Front frame of a robot's head, round its touch screen. Datum: the middle of the glass front; x across, y rearward, z up, mm.

- Display: 229 x 149 x 5.5, picture 217 x 136, to be seen from 60° to each side.
- Back plate: front face at y 6, screws from behind at x ±121, z −56 and 20.
- Dark panes, 1.5 thick with round ends: 94 x 17 at z 92, 22 x 8 at z −91. Behind the upper one sit a 10 mm lens at x 0 and microphones at x ±32; behind the lower one, two 4 mm light sensors at x ±5.
- Hood behind: 2.5 wall, about 280 x 228 outside. Its edge lies at y 35 at mid-height, y 17 at z ±86, and about y 3 at the top and y 1 at the bottom. A 30 N push must not press it inward.
- Front limit: y −25.

Black; 1,500 a year.

One black ABS moulding with a 2.5 mm wall holds display, panes and sensors in register. It is 279 mm wide, stands 18 mm ahead of the glass and has a slightly curved face.

The opening is 218 x 137 mm, 0.5 mm clear of the picture. From it, facets flare 19 mm sideways over 9 mm of depth, about 64 degrees, so from 60 degrees only the opening's 1.5 mm lip hides a strip, about 2 mm wide, at the picture's edge. Ribs centre the display with 0.25 mm of play. Four bosses end at y 6, which leaves 0.5 mm between display and back plate.

The panes lie in pockets with 0.2 mm of play. Holes in the pockets' floors pass the lens, the light sensors and the sound to the microphones, and the floors' flat backs take the sensors.

The hood's edge is long and far from its screws. Twelve tabs, 5 x 1.2 mm, reach 6 mm inside it and back its sides, bottom and top against the push. They run along the mould's pull, so they need no slides.

Four of them stand under the top edge, at x about ±37 and ±105. Without these, over 350 mm of it, from the tab at z 32 on one side to that on the other, would have nothing behind it. Reckoned as a flat strip of ABS 60 mm wide and 180 mm long, fixed at the corners, it would give about 5 mm under 30 N. The tabs stand at most 80 mm apart and prop the strip, but do not clamp it: midway between the inner two it gives about 0.7 mm under the same push, besides the tabs' 0.3 mm of play.

The part in build123d (millimetres):

```python
"""Bezel. The middle of the glass front, the brief's datum, lies at (0, -97, 888) here."""

import math
from functools import cache
from build123d import *

SEAM = 0.4
ROOT_R = 1.5  # the round in an inside corner between walls
TAB, TAB_LAP, TAB_PLAY, TAB_LEAD = (5, 1.2), 6, 0.3, 1.5  # a tab backs a wall across a seam: height and thickness, reach past the seam, play, lead-in
HEAD = [
    (-110, 142, 1002, 771, 889, 0.33, 0.28), (-62, 140, 998, 774, 889, 0.33, 0.28), (-15, 138, 993, 777, 890, 0.34, 0.26), (25, 136, 987, 782, 890, 0.34, 0.24),
    (63, 133, 976, 793, 890, 0.32, 0.21), (92, 128, 964, 806, 890, 0.26, 0.19), (116, 116, 949, 823, 890, 0.18, 0.16), (134, 90, 934, 845, 890, 0.12, 0.12),
    (144, 54, 917, 865, 890, 0.06, 0.06), (148, 12, 897, 884, 890, 0, 0),
]
FRONT = -1
BOSS_R = 3
PILOT_D = 2.4
WEB = 1.6
HEAD_WALL = 2.5
FACE_Y, FACE_R, BEZEL_EDGE = -115, 1100, 8
BEZEL = (139.5, 1000.5, 772, 889, 0.33, 0.28)  # as a row of HEAD
BROW = ((-98, 1006), (-80, 974), (-67, 934), (-62, 889), (-67, 842), (-81, 802), (-101, 764))  # seam behind the bezel, in side view
HOOD_TABS_Z = (777, 805, 860, 920, 984, 997)  # the bezel backs the hood's front edge; the last two pairs stand under its top
SCREEN, SCREEN_Z, PANEL, GLASS_Y = (218, 137), 888, (229, 149, 5.5), -97
PANEL_RIBS, PANEL_PLAY = (70, 870), 0.25  # x of the ribs above and below the panel, z of those beside it
CAMERA_Z, CAMERA_STRIP, STRIP_FLOOR = 980, (94, 17, 1.5), -111.5
PEEP_Z, PEEP = 797, (22, 8)
FACE_HOLES = ((0, CAMERA_Z, 10.2), (32, CAMERA_Z, 2.5), (-32, CAMERA_Z, 2.5), (5, PEEP_Z, 4.2), (-5, PEEP_Z, 4.2))  # lens, microphones, light sensor: x, z, diameter
FACE_PLATE_Y = GLASS_Y + PANEL[2] + 0.5  # clear of the display, which is taped to the bezel
BEZEL_SCREWS = ((121, 832), (121, 908))
PAD_BACK = STRIP_FLOOR + 2
PAD_SLOPE = 50


def faired(rows, step, sized):
    """Rows at even steps along a smooth curve through the given ones; the first `sized` columns are lengths."""
    spans = [math.hypot(b[0] - a[0], max(abs(v - u) for u, v in zip(a[1:sized], b[1:sized]))) for a, b in zip(rows, rows[1:])]
    rates = [[(v - u) / h for u, v in zip(a, b)] for a, b, h in zip(rows, rows[1:], spans)]
    slopes = [rates[0], *([2 * p * q / (p + q) if p * q > 0 else 0 for p, q in zip(a, b)] for a, b in zip(rates, rates[1:])), rates[-1]]
    count, out = round(sum(spans) / step), []
    for i in range(count + 1):
        s, k = i * sum(spans) / count, 0
        while k < len(spans) - 1 and s > spans[k]:
            s, k = s - spans[k], k + 1
        t, h = s / spans[k], spans[k]
        out.append([(1 + 2 * t) * (1 - t) ** 2 * a + t * (1 - t) ** 2 * h * p + t * t * (3 - 2 * t) * b + t * t * (t - 1) * h * q for a, b, p, q in zip(rows[k], rows[k + 1], slopes[k], slopes[k + 1])])
    return [out[0], *([(u + 2 * v + w) / 4 for u, v, w in zip(*three)] for three in zip(out, out[1:], out[2:])), out[-1]]


def oval(angle, full):
    """A point on an oval of radius 1; full = 0 is a circle, 0.35 nearly a square."""
    c, s = math.cos(math.radians(angle)), math.sin(math.radians(angle))
    return c * (1 + full * s * s), s * (1 + full * c * c)


def sunk(net, inset, closed, axis):
    """A net of points moved inward square to its surface. The first and last ring stay flat across the axis."""
    out, mid, n = [], len(net) // 2, len(net[0])
    hand = math.copysign(1, (net[mid][1] - net[mid][0]).cross(net[mid + 1][0] - net[mid][0]).dot(net[mid][0] - sum(net[mid], Vector()) / n))
    for i, ring in enumerate(net):
        before, after, normals = net[max(i - 1, 0)], net[min(i + 1, len(net) - 1)], []
        for j in range(n):
            a, b = ((j - 1) % n, (j + 1) % n) if closed else (max(j - 1, 0), min(j + 1, n - 1))
            normals.append((ring[b] - ring[a]).cross(after[j] - before[j]).normalized() * hand)
        if i in (0, len(net) - 1):
            mean = sum(v.dot(axis) for v in normals) / n
            normals = [v + axis * (mean - v.dot(axis)) for v in normals]
        out.append([p - v * inset for p, v in zip(ring, normals)])
    return out


def ring_wire(points, closed=True):
    """A smooth wire through the points; an open run is shut by a straight line."""
    if closed:
        return Wire([Edge.make_spline(points, periodic=True, parameters=list(range(len(points) + 1)))])
    return Wire([Edge.make_spline(points, parameters=list(range(len(points)))), Edge.make_line(points[-1], points[0])])


def head_point(row, angle):
    y, half, top, bottom, mid, full_top, full_bottom = row
    up = (1 + math.sin(math.radians(angle))) / 2
    c, s = oval(angle, full_top * up + full_bottom * (1 - up))
    return Vector(half * c, y, mid + s * ((top - mid) * up + (mid - bottom) * (1 - up)))


@cache
def skull(inset=0.0):
    """The head behind the bezel."""
    net = [[head_point(row, angle) for angle in range(-90, 270, 10)] for row in faired(HEAD, 16, 4)]
    return Solid.make_loft([ring_wire(ring) for ring in sunk(net, inset, True, Vector(0, 1, 0))])


def lofted(*wires, ruled=True):
    return Solid.make_loft(list(wires), ruled)


def pin(at, way, radius, length, draft=0.0, toward=None):
    """A round body from a point along a direction, which widens by the draft."""
    plane = Plane(origin=at, x_dir=toward, z_dir=way)
    return Solid.make_cone(radius, radius + length * math.tan(math.radians(draft)), length, plane) if draft else Solid.make_cylinder(radius, length, plane)


def rib(at, way, toward, reach, thick, length, draft=0.5):
    """A drafted plate that stands on the line from a point along `way`, and reaches sideways."""
    plane, grow = Plane(at, toward, way), length * math.tan(math.radians(draft))
    return lofted(*[Wire.make_polygon([plane.from_local_coords((u, v * (thick / 2 + g), h)) for u, v in ((-g, -1), (reach + g, -1), (reach + g, 1), (-g, 1))]) for h, g in ((0, 0), (length, grow))])


def on_wall(body, start, way):
    """The point where a line from inside leaves a body, and the normal there."""
    return max(body.find_intersection_points(Axis(start, way)), key=lambda hit: hit[0].dot(Vector(way)))


def seam_tabs(room, places, side, length):
    """Ribs on a wall, left and right of each (y, z) on its seam, and their ends, which reach on into the room of the piece opposite."""
    (high, thick), tabs = TAB, []
    for y, z in places:
        at, normal = on_wall(room, (0, y, z), (1, 0, 0))
        plane, sections = Plane(at - Vector(0, side * TAB_LAP, 0), (normal.X, 0, normal.Z), (0, side, 0)), []
        for along, out in ((0, -TAB_LEAD), (TAB_LAP - 1, TAB_LEAD), (length, TAB_LEAD)):
            grow = along * math.tan(math.radians(0.5))
            sections.append(Wire.make_polygon([plane.from_local_coords((u, v * (thick / 2 + grow), along)) for u, v in ((-high - grow, -1), (out, -1), (out, 1), (-high - grow, 1))]))
        tabs.append(lofted(*sections))
    tabs += [tab.mirror(Plane.YZ) for tab in tabs]
    return tabs, [tab & room for tab in tabs]


def both(places):
    """Places on the left, and their mirror images on the right."""
    return [(hand * p[0], *p[1:]) for hand in (1, -1) for p in places]


def side_view(curve, corners, half=300):
    """All that lies behind an outline in side view: a smooth run of (y, z) points, shut by straight lines through the corners."""
    run, shut = [Vector(-half, *p) for p in curve], [Vector(-half, *p) for p in (curve[-1], *corners, curve[0])]
    edges = [Edge.make_spline(run) if len(run) > 2 else Edge.make_line(*run), *(Edge.make_line(a, b) for a, b in zip(shut, shut[1:]))]
    return Solid.extrude(Face(Wire(edges)), (2 * half, 0, 0))


def outward(x, turn):
    return Vector(math.copysign(math.cos(math.radians(turn)), x), 0, math.sin(math.radians(turn)))


def boss(at, way, reach, radius=BOSS_R, pilot=PILOT_D):
    """A boss for a tapping screw, cored down to the wall that it stands on."""
    return pin(at, way, radius, reach, 0.8).cut(pin(Vector(at) - Vector(way), way, pilot / 2, reach + 2, -0.7))


def behind_brow(shift=0.0):
    return side_view([(y + shift, z) for y, z in BROW], ((BROW[-1][0], 700), (300, 700), (300, 1100), (BROW[0][0], 1100)))


def window(out=0.0):
    """The facets round the display."""
    with BuildPart() as facets:
        for y, dx, dz in ((GLASS_Y - 1.5 + 1.5 * bool(out), 0, 0), (GLASS_Y - 21.5, 41, 15.5)):
            with BuildSketch(Plane.XZ.offset(-y)):
                with Locations((0, SCREEN_Z)):
                    RectangleRounded(SCREEN[0] + 2 * (dx + 1.3 * out * (1 + bool(dx))), SCREEN[1] + 2 * (dz + out * (0.9 + 0.5 * bool(dx))), 1.5 + dz / 2 + out)
        loft()
    return facets.part


@cache
def mask(inset=0.0):
    """The bezel's body: drafted sides, a round edge, and a face that curves across. It ends inside the display's opening."""
    half, top, bottom, *rest = BEZEL
    r = BEZEL_EDGE - inset

    def outline(set_in, back, curved=True):
        points = [head_point((0, half - set_in, top - set_in, bottom + set_in, *rest), a) for a in range(-90, 270, 10)]
        return ring_wire([p + Vector(0, FACE_Y + back + curved * p.X**2 / (2 * FACE_R), 0) for p in points])

    edge = [outline(BEZEL_EDGE + 0.4 - r * math.cos(math.radians(a)), BEZEL_EDGE - r * math.sin(math.radians(a))) for a in (2, 24, 46, 68, 90)]
    rear, window_ring, middle = outline(inset - 1.1, 58, False), outline(38, inset), outline(58, inset, False)
    skins = [Shell.make_loft([rear, edge[0]], True), Shell.make_loft(edge), Shell.make_loft([edge[-1], window_ring, middle], True)]
    return Solid(Shell([Face(rear), *(face for skin in skins for face in skin.faces()), Face(middle)])).fix()


def oblong(size, z, y0, y1, out=0.0, draft=0.0):
    """A round-ended body on the middle of the face, from y0 to y1."""
    with BuildPart() as body:
        with BuildSketch(Plane.XZ.offset(-y0)):
            with Locations((0, z)):
                SlotOverall(size[0] + 2 * out, size[1] + 2 * out)
        extrude(amount=abs(y1 - y0), dir=(0, y1 - y0, 0), taper=-draft)
    return body.part


def panel_ribs():
    """They centre the display behind its opening."""
    (x, z), wide, high = PANEL_RIBS, PANEL[0] / 2 + PANEL_PLAY, PANEL[1] / 2 + PANEL_PLAY
    places = both([(wide, z, 0), (x, SCREEN_Z + high, 90), (x, SCREEN_Z - high, -90)])
    return [rib((u, GLASS_Y + PANEL[2] - 1, v), (0, -1, 0), outward(u, turn), 5, WEB, 22) for u, v, turn in places]


# The pad behind the camera strip slopes into the wall, and runs into the facet below it without a groove
pads = [oblong(CAMERA_STRIP, CAMERA_Z - 1.5, PAD_BACK, FACE_Y + 1, 2.2, PAD_SLOPE), oblong(PEEP, PEEP_Z, PAD_BACK, FACE_Y - 1, 2.5, 2)]
on_brow = [(on_wall(behind_brow(), (0, 0, z), (0, -1, 0))[0].Y, z) for z in HOOD_TABS_Z]
tabs, tab_ends = seam_tabs(skull(HEAD_WALL + TAB_PLAY), on_brow, FRONT, 55)
with BuildPart() as room:
    add(mask(HEAD_WALL))
    add(window(HEAD_WALL), mode=Mode.SUBTRACT)
    fillet(room.edges(Select.NEW), ROOT_R)
with BuildPart() as bezel:
    add(mask())
    add(behind_brow(-SEAM / 2).cut(*tab_ends), mode=Mode.SUBTRACT)
    add(room.part.cut(*pads, *panel_ribs(), *tabs), mode=Mode.SUBTRACT)
    add([boss((x, FACE_PLATE_Y, z), (0, -1, 0), 13) for x, z in both(BEZEL_SCREWS)])
    add(window(), mode=Mode.SUBTRACT)
    with BuildSketch(Plane.XZ.offset(-GLASS_Y)):
        with Locations((0, SCREEN_Z)):
            RectangleRounded(*SCREEN, 1.5)
    extrude(amount=1.5, mode=Mode.SUBTRACT)
    add([oblong(CAMERA_STRIP, CAMERA_Z, STRIP_FLOOR, FACE_Y - 1, 0.2, 2), oblong(PEEP, PEEP_Z, STRIP_FLOOR, FACE_Y - 1, 0.2, 2)], mode=Mode.SUBTRACT)
    add([pin((x, STRIP_FLOOR - 1, z), (0, 1, 0), d / 2, 4) for x, z, d in FACE_HOLES], mode=Mode.SUBTRACT)

result = bezel.part
```
